At the end of a drone's arm this part carries a motor above and its controller below, takes the controller's heat and keeps rain off it. Measure from the motor's upright axis and the arm's axis. The arm, a 28 mm tube, ends 51 mm inboard and brings three leads, the thickest 3.4 mm. The motor's foot, 66 mm across, sits 5 mm up, with a 20 mm spigot 2 mm deep, four M3 threads on a 32 mm circle and a terminal block, 7 by 27 mm, hanging through 23.5 mm to one side. The controller, a 66 mm disc, has its upper face 0.5 mm up, three M3 studs at 27.5 mm radius, and needs 12 mm below it. A lid on a foam gasket shuts the pod from below, with its upper face 13.1 mm under the arm's axis; its screws go into standoffs under the controller. A lamp window 12 mm wide and 8 mm high faces outward. Thrust is 45 N upward and torque 1.15 N m. The yearly need is 600.

Where the tube ends, thrust bends this part with only 45 × 0.051 = 2.3 N m, so heat, sealing and alignment shape this part more than strength. I mill it from 6061-T6, which conducts well, and bore the sleeve while the block is still stiff.

The pod is 72 mm across with 1.5 mm walls. Its 2.5 mm deck carries the motor on top; underneath, three bosses hold the controller 2 mm off the deck, which leaves room for a thermal pad. Shallow pockets lighten the deck.

A sleeve grips 37 mm of tube. It is slit from below, and two M3 screws through a keel close it. The bore is 28.15 mm, so the tube slides in freely. A third M3 screw from above, in a small flat crest, fixes the motor's angle.

Between tube and pod a solid wall remains, with one 11 mm hole for the leads that a rubber bung can seal. The outer wall is notched for the lamp window.

The part in build123d (millimetres):

```python
"""Motor seat."""

import math
from build123d import *

MOTOR_R = 600
CLEAR = {3: 3.4, 4: 4.5}
SINK_D = 6.72
SPOT_FACE_D = 6
TUBE_D, TUBE_WALL = 28, 1
SOCKET_X = (141, 221)
PLUG_FLANGE_T = 4
TUBE_X = (SOCKET_X[1] + PLUG_FLANGE_T, 549)
POD_D, POD_Z = 72, (-12, 5)
DECK_T, POD_WALL, ROOM_CORNER = 2.5, 1.5, 7.5
DECK_POCKET, HOOD_POCKET = (29.5, 9, 86, 1), (18, 10.5)  # radius, width, arc and depth; width and top
SLEEVE_D, SLEEVE_END, NECK_X, NECK_W, HOOD_BLEND = 30.6, -88, -48, 35, 7.5
SLEEVE_BORE = TUBE_D + 0.15
ROOM_END = NECK_X + POD_WALL
KEEL_W, KEEL_Z, KEEL_END = 12, -23, -66
SLIT_W, SLIT_END = 2.5, -64
CLAMP_SCREWS, CLAMP_SCREW_Z, CLAMP_SEAT_Y = (-82, -72), -18.5, 5
CROSS_X = -60
CROSS_L = 4
CREST_W, CREST_Z = 6, TUBE_D / 2 - TUBE_WALL + CROSS_L  # a low flat gives the cross screw a seat and its thread
WAY_D, WAY_Z = 11, -5.5
LENS_W, LENS_H, LENS_NOTCH = 12, 8, 12.2
PILOT_D, MOTOR_PCD = 20, 32
BOSS_D = 7
PAD_T = 2
ESC_R, ESC_ANGLES = 27.5, (90, 210, 330)
PHASE_Y = -23.5
PHASE_PITCH = 10
PHASE_BLOCK = (7, 8)
PHASE_PLAY = 0.6
ESC_TOP = POD_Z[1] - DECK_T - PAD_T
UP = (Align.CENTER, Align.CENTER, Align.MIN)


def polar(radius, angle):
    return radius * math.cos(math.radians(angle)), radius * math.sin(math.radians(angle))


def turned(x, y, angle):
    point = Vector(x, y).rotate(Axis.Z, angle)
    return point.X, point.Y


def both_sides(half):
    """A closed outline from its +x half."""
    return half + [(-x, y) for x, y in reversed(half) if x]


def tangent(point, radius, side):
    """Where a line from the point touches a circle about the origin."""
    return polar(radius, math.degrees(math.atan2(point[1], point[0]) + side * math.acos(radius / math.hypot(*point))))


def outer_circles(edges, radius):
    return edges.filter_by(GeomType.CIRCLE).filter_by(lambda edge: abs(edge.radius - radius) < 1e-3)


MOTOR_SCREWS = [polar(MOTOR_PCD / 2, 45 + 90 * k) for k in range(4)]
ESC_SCREWS = [polar(ESC_R, angle) for angle in ESC_ANGLES]
DECK_POCKETS = [angle + 60 for angle in ESC_ANGLES]


def along_x(start, end, diameter, mode=Mode.ADD):
    with Locations(Plane.YZ.offset(start)):
        Cylinder(diameter / 2, end - start, align=UP, mode=mode)


def pod_plan(inset=0.0, corner=0.0):
    """The round pod flares out of the sleeve."""
    left, right = (NECK_X, -NECK_W / 2), (NECK_X, NECK_W / 2)
    with BuildSketch() as plan:
        Circle(POD_D / 2)
        Polygon(left, tangent(left, POD_D / 2, 1), tangent(right, POD_D / 2, -1), right, align=None)
        if inset:
            offset(amount=-inset)
            fillet(plan.vertices().group_by(Axis.X)[0], corner)
    return plan.sketch


def hood_section():
    """The hood over the tube's end is blended into the deck."""
    deck, sleeve = POD_Z[1], sleeve_section()
    with BuildSketch() as arch:
        add(sleeve)
        with Locations((0, deck)):
            Rectangle(POD_D, POD_D, align=(Align.CENTER, Align.MAX))
        fillet(arch.vertices().filter_by(lambda v: abs(v.X) < SLEEVE_D / 2 and abs(v.Y - deck) < 1e-3), HOOD_BLEND)
    return arch.sketch


def sleeve_section():
    """The sleeve has a keel for the clamp screws and a crest for the cross screw."""
    keel, crest = (KEEL_W / 2, KEEL_Z), (CREST_W / 2, CREST_Z)
    with BuildSketch() as sleeve:
        Circle(SLEEVE_D / 2)
        Polygon(*both_sides([keel, tangent(keel, SLEEVE_D / 2, 1), tangent(crest, SLEEVE_D / 2, -1), crest]), align=None)
        fillet(sleeve.vertices().group_by(Axis.Y)[0], 2)
    return sleeve.sketch


def recess_plan():
    """Three bosses under the deck carry the controller."""
    room = pod_plan(POD_WALL, ROOM_CORNER)
    with BuildSketch() as recess:
        add(room)
        with PolarLocations(ESC_R + 2 * BOSS_D, len(ESC_ANGLES), ESC_ANGLES[0]):
            SlotCenterToCenter(4 * BOSS_D, BOSS_D, mode=Mode.SUBTRACT)
        for angle in ESC_ANGLES:
            fillet(recess.vertices().filter_by(lambda v: turned(v.X, v.Y, -angle)[0] > ESC_R + 1 and abs(abs(turned(v.X, v.Y, -angle)[1]) - BOSS_D / 2) < 1e-3), 3.2)
    return recess.sketch


def hood_pocket():
    with BuildSketch() as pocket:
        with Locations((ROOM_END, 0)):
            RectangleRounded(-POD_D / 2 - POD_WALL - ROOM_END, HOOD_POCKET[0], 3.2, align=(Align.MIN, Align.CENTER))
    return pocket.sketch


def phase_slot(grow=0.0):
    """The phase block's outline, so much wider."""
    with BuildSketch() as slot:
        with Locations((0, PHASE_Y)):
            SlotCenterToCenter(2 * PHASE_PITCH, PHASE_BLOCK[0] + grow)
    return slot.sketch


bottom, deck = POD_Z
pod_r, ceiling = POD_D / 2, deck - DECK_T
plan, room, recess = Pos(0, 0, bottom) * pod_plan(), Pos(0, 0, bottom) * pod_plan(POD_WALL, ROOM_CORNER), Pos(0, 0, ESC_TOP) * recess_plan()
hollow, slot, (radius, width, arc, deep) = hood_pocket(), phase_slot(PHASE_PLAY), DECK_POCKET
arch, sleeve = Plane.YZ.offset(NECK_X) * hood_section(), Plane.YZ.offset(SLEEVE_END) * sleeve_section()
with BuildPart() as seat:
    extrude(arch, amount=-pod_r - NECK_X, dir=(1, 0, 0))
    extrude(plan, amount=POD_D, dir=(0, 0, 1), mode=Mode.INTERSECT)
    extrude(plan, amount=deck - bottom, dir=(0, 0, 1))
    extrude(sleeve, amount=NECK_X - SLEEVE_END, dir=(1, 0, 0))
    with Locations((KEEL_END, 0, -SLEEVE_D / 2 - 0.1)):  # the keel ends behind its screws
        Box(POD_D, POD_D, SLEEVE_D, align=(Align.MIN, Align.CENTER, Align.MAX), mode=Mode.SUBTRACT)
    along_x(SLEEVE_END, TUBE_X[1] - MOTOR_R, SLEEVE_BORE, Mode.SUBTRACT)
    chamfer(outer_circles(seat.edges(), SLEEVE_BORE / 2).sort_by(Axis.X)[0], 0.5)
    with Locations((0, 0, WAY_Z)):
        along_x(SLEEVE_END, ROOM_END, WAY_D, Mode.SUBTRACT)
    # Slit, clamp screws and cross screw
    with BuildSketch():
        with Locations((SLEEVE_END, 0)):
            SlotCenterToCenter(2 * (SLIT_END - SLEEVE_END), SLIT_W)
    extrude(amount=KEEL_Z, mode=Mode.SUBTRACT)
    with Locations(Plane.ZX), Locations(*[(CLAMP_SCREW_Z, x) for x in CLAMP_SCREWS]):
        Cylinder(1.5, SLEEVE_D, mode=Mode.SUBTRACT)
        Cylinder(CLEAR[3] / 2, SLEEVE_D, align=UP, mode=Mode.SUBTRACT)
        with Locations((0, 0, CLAMP_SEAT_Y)):
            Cylinder(SPOT_FACE_D / 2, SLEEVE_D, align=UP, mode=Mode.SUBTRACT)
    with Locations((CROSS_X, 0, 0)):
        Cylinder(1.5, CREST_Z, align=UP, mode=Mode.SUBTRACT)
    # Room for the controller and its leads, pockets, and the notch for the lamp lens
    extrude(room, amount=ESC_TOP - bottom, dir=(0, 0, 1), mode=Mode.SUBTRACT)
    extrude(recess, amount=PAD_T, dir=(0, 0, 1), mode=Mode.SUBTRACT)
    extrude(hollow, amount=HOOD_POCKET[1], dir=(0, 0, 1), mode=Mode.SUBTRACT)
    with BuildSketch(Plane.XY.offset(ceiling)):
        for angle in DECK_POCKETS:
            SlotArc(Edge.make_circle(radius, start_angle=angle - arc / 2, end_angle=angle + arc / 2), width)
    extrude(amount=deep, mode=Mode.SUBTRACT)
    with Locations((pod_r, 0, bottom)):
        Box(LENS_W, LENS_NOTCH, LENS_H, align=UP, mode=Mode.SUBTRACT)
    # Deck: pilot, motor screws, phase block, standoffs; the motor's base covers them all
    Hole(PILOT_D / 2)
    with Locations(Pos(0, 0, ceiling) * Rot(180, 0, 0)), Locations(*MOTOR_SCREWS):
        CounterSinkHole(CLEAR[3] / 2, SINK_D / 2, counter_sink_angle=90)
    extrude(slot, amount=deck, dir=(0, 0, 1), mode=Mode.SUBTRACT)
    with Locations(*ESC_SCREWS):
        Hole(1.5)

result = seat.part
```
